A take-off rocket, with its mounting, for the left side of a 1/32 drone. It is fitted last and hides the upper end of the launcher's support fork.

Datum: the drone's axis at its nose joint; x forward, y left, z up.

- **Body:** 11.1 mm across at the joint.
- **Locating pad on the body:** centred at x −12.1, z 0; 5.8 mm long, 1.4 mm high, outer face at y 6.6.
- **Launch lug:** centred at x −0.6, z 0; 1.2 mm long and high, reaching y 7.1.
- **Fork:** outer face at y 6.55, from x −2.2 to 1.8.
- **Wing above:** starts 9 mm behind the joint; its underside comes down to z 1.9 near x −13.
- **Rocket at scale:** about 22 mm long and 4 mm across, toed out 6° toward the tail.
- **Load:** own weight, under 0.01 N.
- **Quantity:** 300 a year, indoor use.

Wing clearance sets the rocket's attitude. The bottle is 4.1 mm across and starts 0.15 mm above the drone's axis. Held level, its top would reach z 2.2 and cut into the wing at 1.9. Dipped 2° toward the tail, it passes about 0.2 mm below.

A mounting bar follows the body's curve with 0.1 mm for glue. Its pocket takes the pad with 0.1 mm a side, so the pad sets position and angle. Ahead of x −2.8 the inner face steps out to y 6.65 and clears the fork by 0.1 mm. A second pocket there clears the lug. A thrust frame round the bottle's head covers the lug and the fork's upper end.

Bottle, flared nozzle, frame and bar are one resin print, which avoids a tiny joint at the toe-out angle. It is built nozzle up: supports meet the thrust frame and stay out of the bell.

The part in FreeCAD (millimetres):

```python
"""Left booster. x and z are the brief's; y runs outward from the body's side, 5.55 mm left of the drone's axis. Only LUG_Y, PAD_Y and FORK_Y are measured from that axis, as in the brief."""

import FreeCAD as App
import Part
from FreeCAD import Vector

GAP = 0.1  # room for glue on the body's curve and on each side of the pad; clearance from the lug and the fork
LEAD_IN = 0.3  # chamfer round the mouth of each pocket
WALL = 0.6  # thickness of the thrust frame at its tail
EDGE_R = 0.2
THROUGH = 30  # reach of a cut that goes right through
BODY_R = 5.55
LUG_L, LUG_H, LUG_Y = 1.2, 1.2, 7.1  # launch lugs
PAD_X, PAD_L, PAD_H, PAD_Y = -12.1, 5.8, 1.4, 6.6  # pads that locate the boosters
BOTTLE_D, BOTTLE_L, BOTTLE_HEAD_R = 4.1, 19.1, 0.5
BOTTLE_AT, TOE_OUT, BOTTLE_DIP = Vector(2.1, 2.65, 0.15), 6, 2
BANDS, BAND_W, BAND_D = (2.3, 10.6), 0.7, 4.6
NOZZLE_CANT = 5
NOZZLE_PROFILE = [(1.7, 0), (1.7, 0.45), (3, 1.5), (3, 2.05), (2.75, 2.05), (1, 0.9), (-0.5, 1.05), (-0.5, 0)]  # along it, radius
YOKE_FRONT, YOKE_REAR, YOKE_TAIL, YOKE_H, YOKE_Y, YOKE_R = 2.7, -3, -5.3, 5.3, 2.8, 0.9  # thrust frame round the bottle's head
YOKE_RIM, YOKE_WELL, YOKE_NECK = 0.45, 0.4, (1.5, 0.8)  # the neck narrows its tail: length, and depth on each side
BAR_FRONT, BAR_REAR, BAR_H, BAR_Y, BAR_SINK = -2.8, -15.8, 2.8, 1.7, 0.3  # mounting bar
BAR_PIN_AT, BAR_PIN_D, BAR_PIN_Z, BAR_EYE_D = (-16.5, 1.1), 0.6, (-2.3, 1.3), 1.2
FORK_Y = 5.7
FORK_T = 0.85
SIDES = (1, -1)


def polygon_face(points):
    return Part.Face(Part.makePolygon(points + points[:1]))


def rod(a, b, d):
    a, b = Vector(*a), Vector(*b)
    return Part.makeCylinder(d / 2, (b - a).Length, a, b - a)


def round_front(block, front, radius):
    """Round the two edges along y at the block's front."""
    corners = [e for e in block.Edges if abs(e.CenterOfMass.x - front) < 1e-3 and e.BoundBox.ZLength < 1e-3]
    return block.makeFillet(radius, corners)


def rectangle(at, length, width):
    """A wire centred on a point, its length along x and its width along z."""
    x, z = length / 2, width / 2
    corners = [at + Vector(i * x, 0, k * z) for i, k in ((-1, -1), (1, -1), (1, 1), (-1, 1))]
    return Part.makePolygon(corners + corners[:1])


def pocket_mouth(at, length, width):
    """The lead-in of an oblong pocket that runs along +y."""
    rim = rectangle(at, length + 2 * LEAD_IN, width + 2 * LEAD_IN)
    throat = rectangle(at + Vector(0, LEAD_IN, 0), length, width)
    mouth = Part.makeLoft([rim, throat], True, True)
    return mouth.fuse(Part.Face(rim).extrude(Vector(0, -WALL, 0)))


def bottle():
    """The rocket motor along +x from its head, its nozzle canted toward -y."""
    motor = rod((0, 0, 0), (BOTTLE_L, 0, 0), BOTTLE_D)
    motor = motor.makeFillet(BOTTLE_HEAD_R, [e for e in motor.Edges if e.CenterOfMass.x < 1e-3])
    motor = motor.makeFillet(EDGE_R, [e for e in motor.Edges if e.CenterOfMass.x > BOTTLE_L - 1e-3])
    parts = []
    for x in BANDS:
        band = rod((x - BAND_W / 2, 0, 0), (x + BAND_W / 2, 0, 0), BAND_D)
        parts.append(band.makeFillet(EDGE_R, [e for e in band.Edges if isinstance(e.Curve, Part.Circle)]))
    nozzle = polygon_face([Vector(x, r, 0) for x, r in NOZZLE_PROFILE])
    nozzle = nozzle.revolve(Vector(0, 0, 0), Vector(1, 0, 0), 360)
    throat = App.Placement(Vector(BOTTLE_L, 0, 0), App.Rotation(Vector(0, 0, 1), -NOZZLE_CANT))
    parts.append(nozzle.transformed(throat.toMatrix()))
    return motor.multiFuse(parts).removeSplitter()


fork_face = FORK_Y + FORK_T + GAP - BODY_R

# thrust frame
yoke_bottom = BOTTLE_AT.z - YOKE_H / 2
yoke_side = [(YOKE_FRONT, fork_face), (YOKE_FRONT, YOKE_Y), (YOKE_REAR, YOKE_Y), (YOKE_TAIL, fork_face + WALL), (YOKE_TAIL, fork_face)]
yoke = polygon_face([Vector(x, y, yoke_bottom) for x, y in yoke_side]).extrude(Vector(0, 0, YOKE_H))
yoke = round_front(yoke, YOKE_FRONT, YOKE_R)
for s in SIDES:
    corner = Vector(YOKE_TAIL, 0, BOTTLE_AT.z + s * YOKE_H / 2)
    neck = polygon_face([corner, corner + Vector(YOKE_NECK[0], 0, 0), corner + Vector(0, 0, -s * YOKE_NECK[1])])
    yoke = yoke.cut(neck.extrude(Vector(0, THROUGH, 0)))
well_front = YOKE_FRONT - YOKE_RIM
well = Part.makeBox(THROUGH, YOKE_Y, YOKE_H - 2 * YOKE_RIM, Vector(well_front - THROUGH, YOKE_Y - YOKE_WELL, yoke_bottom + YOKE_RIM))
yoke = yoke.cut(round_front(well, well_front, YOKE_R - YOKE_RIM))

# mounting bar, with the release pin at its tail
eye = Vector(*BAR_PIN_AT, -BAR_H / 2)
eye_top = eye + Vector(0, BAR_EYE_D / 2, 0)
eye_tail = eye - Vector(BAR_EYE_D / 2, 0, 0)
eye_bottom = eye - Vector(0, BAR_EYE_D / 2, 0)
outline = Part.makePolygon([
    eye_bottom,
    Vector(BAR_REAR, eye_bottom.y, eye.z),
    Vector(BAR_REAR, -BAR_SINK, eye.z),
    Vector(BAR_FRONT, -BAR_SINK, eye.z),
    Vector(BAR_FRONT, BAR_Y, eye.z),
    eye_top,
])
eye_arc = Part.Arc(eye_top, eye_tail, eye_bottom).toShape()
bar = Part.Face(Part.Wire([eye_arc] + outline.Edges)).extrude(Vector(0, 0, BAR_H))
pin = rod((*BAR_PIN_AT, BAR_PIN_Z[0]), (*BAR_PIN_AT, BAR_PIN_Z[1]), BAR_PIN_D)

bottle_turn = App.Rotation(Vector(0, 1, 0), -BOTTLE_DIP) * App.Rotation(Vector(0, 0, 1), 180 - TOE_OUT)
motor = bottle().transformed(App.Placement(BOTTLE_AT, bottle_turn).toMatrix())

booster = yoke.fuse(bar).removeSplitter()
booster = booster.fuse(pin).removeSplitter()
booster = booster.fuse(motor).removeSplitter()

booster = booster.cut(rod((THROUGH, -BODY_R, 0), (-THROUGH, -BODY_R, 0), 2 * (BODY_R + GAP)))  # the bar hugs the fuselage
# room for the launcher's support fork
booster = booster.cut(Part.makeBox(THROUGH, THROUGH, THROUGH, Vector(BAR_FRONT, fork_face - THROUGH, -THROUGH / 2)))
pockets = ((PAD_X, PAD_L, PAD_H, GAP, PAD_Y), (-LUG_L / 2, LUG_L, LUG_H, fork_face, LUG_Y + GAP))  # for pad and lug
for x, length, height, mouth_y, y in pockets:
    length, height = length + 2 * GAP, height + 2 * GAP
    booster = booster.cut(Part.makeBox(length, BODY_R, height, Vector(x - length / 2, y - 2 * BODY_R, -height / 2)))
    booster = booster.cut(pocket_mouth(Vector(x, mouth_y, 0), length, height))

result = booster.removeSplitter()
Part.show(result)
```
